- Joins a gearbox shaft to the crank that moves a robot's forearm, and carries one side of the upper arm. Datum: the hub's end on the crank side, distances toward the gearbox.
- Shaft: 8 mm, tip at 1 mm, with a 3 x 3 x 16 mm key from 4 to 20 mm, its top 5.2 mm from the axis.
- Crank: 4 mm plate with a round recess, 22 mm across and 1 mm deep, and four clearance holes for M3 at radius 8.3.
- Arm bearing: 15 x 24 x 5 mm. Its inner ring starts at 12.4 mm. The arm turns on it independently of the hub.
- A fixed cheek stands at 18 mm.
- Torque up to 3.6 N m, reversing.
- The joint must come apart for a motor change.
- 400 needed a year.

Torque comes in through the key: 3.6 N m at 4 mm radius is 900 N. Clear of the key's round end and the set screw's hole, about 9.3 mm of its flank bears in the hub. It stands 1.2 mm above the shaft, so the pressure is near 81 MPa. Only 2.1 mm of wall remains over the keyway under the bearing. I turn the hub from C45 steel and broach the keyway.

The body is 21.98 mm across, to slide into the crank's recess. Four M3 threads, 8 mm deep, take the crank's screws. At 12.4 mm a shoulder 17.5 mm across touches only the bearing's inner ring. The journal beyond it is 15.005 mm, for a light press.

The hub ends at 17.4 mm, 0.6 mm short of the cheek. An M4 set screw 7 mm from the crank end bears on the key. It takes up the play under reversing load and comes loose for service.

The part in OpenSCAD (millimetres):

```openscad
// Crank hub.

$fn = 96;
eps = 0.01;

function polar(r, angle) = [r * cos(angle), r * sin(angle)];
function ring_of(r, first = 45, count = 4) =
    [for (k = [0 : count - 1]) polar(r, first + k * 360 / count)];

hub_screw_d = 3;
hub_screw_pitch = 0.5;
lead_in = 0.3;
slip = 0.02;  // comes off the shaft of a sliding fit
tight = 0.01;  // a bearing's interference in a housing; a journal gets half of it
shaft_d = 8;
key_w = 3;
keyway_top = 5.4;
hub_d = 22;
hub_screws = ring_of(8.3);
set_screw_d = 4;
set_screw_z = 7;
crank_x = 8;
link_t = 4;
crank_recess = 1;
crank_hub_x = crank_x + link_t - crank_recess;
side_bore = 15;
side_w = 5;
side_shoulder_d = 17.5;
flange_t = 1.1;
side_journal = side_bore + tight / 2;
upper_x = 24.5;

// A blind thread, drilled three pitches deeper.
module tapped(size, pitch, depth) {
    translate([0, 0, -eps]) {
        cylinder(d = size, h = depth + eps);
        cylinder(d = size - pitch, h = depth + 3 * pitch + eps);
    }
}

module keyed_bore(l) {
    r = shaft_d / 2;
    rotate_extrude()
        polygon([
            [0, -eps], [r + lead_in + eps, -eps], [r, lead_in],
            [r, l - lead_in], [r + lead_in + eps, l + eps], [0, l + eps]
        ]);
    translate([0, -key_w / 2, -eps])
        cube([keyway_top, key_w, l + 2 * eps]);
}

// Revolves a half section of [diameter, z] about z.
module turned(profile) {
    rotate_extrude()
        polygon([for (p = profile) [p[0] / 2, p[1]]]);
}

crank_hub_l = upper_x - flange_t - crank_hub_x;
crank_thread = 8;
crank_hub_profile = [
    [hub_d - slip - 2 * lead_in, 0],
    [hub_d - slip, lead_in],
    [hub_d - slip, crank_hub_l - 0.5],
    [side_shoulder_d, crank_hub_l - 0.5],
    [side_shoulder_d, crank_hub_l],
    [side_journal, crank_hub_l],
    [side_journal, crank_hub_l + side_w - 0.5],
    [side_bore - 1, crank_hub_l + side_w]
];

difference() {
    turned(concat([[0, 0]], crank_hub_profile, [[0, crank_hub_l + side_w]]));
    keyed_bore(crank_hub_l + side_w);
    for (p = hub_screws)
        translate(p)
            tapped(hub_screw_d, hub_screw_pitch, crank_thread);
    translate([0, 0, set_screw_z])
        rotate([0, 90, 0])
            cylinder(d = set_screw_d, h = hub_d / 2 + eps);
}
```
